We need the fixed axle for a driven wheel, 800 a year. It stands out from one side of an 8 mm steel plate with a reamed 22 mm hole; the plate's inner face is the datum.

From 8 to 42.5 mm a loose spacer of 20.5 mm bore fills the gap. Two 6004 bearings (20 mm bore, 12 mm wide each) follow, up to 66.5 mm. A 4 mm washer with an 11 mm hole must clamp their inner rings against the spacer and plate. Inside the plate there is room for 8 mm.

The wheel's middle is at 54.5 mm. There it takes up to 420 N upward and 320 N along the travel. A chain at 22 mm pulls with up to 790 N. The axle doesn't turn, and it must not work loose in a dry, dusty hall.

The axle is a cantilever, so I check its root first. Adding all loads regardless of direction, 420 × 46.5 + 320 × 46.5 + 790 × 14 gives 45 N m at the plate's outer face. On a 20 mm journal that is 58 MPa. Heat-treated 42CrMo4 leaves ample reserve for knocks at floor joints.

I turn it from bar, with seat and journal cut in one chucking so that they run true to each other. The seat is 22.04 mm, a press fit in the reamed hole, and 7.5 mm long, so it ends inside the plate. The journal is 19.99 mm and lets the bearings slide on.

A 30 mm head, 6 mm thick, bears on the plate's inner face. The M10 thread in the other end, 19 mm deep, pulls head, plate, spacer and bearings together. The axle ends at 66 mm, 0.5 mm short of the outer bearing, so the washer presses on the ring and not on the axle.

The part in FreeCAD (millimetres):

```python
"""Stub axle."""

import FreeCAD as App
import Part
from FreeCAD import Vector

TRACK = 237
FRAME_X = 64
FRAME_T = 8
BEARING = (20, 42, 12)                      # 6004: bore, outside, width
AXLE_SEAT, AXLE_END = 22, TRACK / 2 + BEARING[2]
PITCH = {3: 0.5, 4: 0.7, 5: 0.8, 6: 1, 8: 1.25, 10: 1.5, 12: 1}     # thread pitches; M12 is the fine M12 x 1


def stepped(*steps, edge=0.5):
    """The (r, z) outline of a turned piece from (diameter, from, to) steps, chamfered at both ends; a negative edge for a bore."""
    line = [(d / 2, z) for d, z0, z1 in steps for z in (z0, z1)]
    (r0, z0), (r1, z1) = line[0], line[-1]
    return [(r0 - edge, z0), (r0, z0 + abs(edge)), *line[1:-1], (r1, z1 - abs(edge)), (r1 - edge, z1)]


STUB_AXLE = stepped((30, -6, 0), (AXLE_SEAT + 0.04, 0, FRAME_T - 0.5), (BEARING[0] - 0.01, FRAME_T - 0.5, AXLE_END - FRAME_X - 0.5))


def drill(part, z, spots, d, depth):
    """Holes down into the part from height z."""
    for x, y in spots:
        part = part.cut(Part.makeCylinder(d / 2, depth, Vector(x, y, z - depth)))
    return part


def tap_blind(part, z, spots, m, depth):
    """Blind threads; the tap drill goes three pitches further."""
    part = drill(part, z, spots, m, depth)
    return drill(part, z, spots, m - PITCH[m], depth + 3 * PITCH[m])


def section(outside, bore=None):
    """Half the section of a round piece, to be revolved about Z."""
    inside = bore or [(0, outside[0][1]), (0, outside[-1][1])]
    points = [Vector(r, 0, z) for r, z in [*outside, *inside[::-1]]]
    return Part.Face(Part.makePolygon(points + points[:1]))


axle = section(STUB_AXLE).revolve(Vector(0, 0, 0), Vector(0, 0, 1), 360)
axle = tap_blind(axle, STUB_AXLE[-1][1], [(0, 0)], 10, 19)

result = axle
Part.show(result)
```
